When a fuel cap is locked, this piece alone ties its lever down. It sits on the end of the lock's plug; measure from the plug's axis and end face.

The plug's tail is 7 round with flats 5.4 apart, and its end is riveted over the piece to a head 9.6 across. Two stop faces on the housing, each 3.0 from the axis, must limit the turn to 90°. The housing's collar leaves a radius of 6.2 for the hub.

Locked, the piece lies under a ledge whose edge is 9.1 from the axis and whose underside is 0.4 in front of the end face. The space under it is 2.9 high and 12.6 deep from the axis. Unlocked, a quarter turn from there, it must clear a wall 12.4 away, which the tail's flats then face. Prising at the lever pulls it against the ledge with 341 N. Damp, no fuel; 30,000 a year.

The load bends a short arm, and the space is only 2.9 mm high, so strength has to come from the steel. I use 420 stainless strip, 1.9 mm thick, pierced and blanked while soft, then hardened to about 50 HRC.

The arm is 6 mm wide, so its sides meet the stop faces 3.0 mm from the axis after a quarter turn. It reaches 11.5 mm: 2.4 mm under the ledge, 1.1 mm short of the space's end, and 0.9 mm clear of the wall when unlocked.

The force acts about 10.3 mm out, and the arm leaves the hub at 5.1 mm. There 341 × 5.2 / 3.6 mm³ gives about 490 MPa, well below what the hardened steel stands.

The hub is 11.8 mm across, wider than the rivet's head. Its hole fits the tail's flats with 0.1 mm of play.

The part in CadQuery (millimetres):

```python
"""Lock cam. Its arm turns under the shell's ledge"""

import cadquery as cq

TAIL_D = 7
TAIL_AF = 5.4
BOLT_T = 1.9
BOLT_W = 6
BOLT_REACH = 11.5
BOLT_HUB_R = 5.9

arm = (
    cq.Workplane("XY")
    .center(0, (BOLT_REACH - BOLT_W / 2) / 2)
    .slot2D(BOLT_REACH + BOLT_W / 2, BOLT_W, 90)
    .extrude(BOLT_T)
)
tail_hole = (
    cq.Workplane("XY")
    .circle(TAIL_D / 2 + 0.05)
    .extrude(BOLT_T)
    .intersect(cq.Workplane("XY").rect(2 * TAIL_D, TAIL_AF + 0.1).extrude(BOLT_T))
)

cam = (
    cq.Workplane("XY")
    .circle(BOLT_HUB_R)
    .extrude(BOLT_T)
    .union(arm)
    .edges("|Z")
    .filter(lambda e: 1 < e.Center().y < BOLT_HUB_R)
    .fillet(0.5)
    .cut(tail_hole)
)

result = cam
```
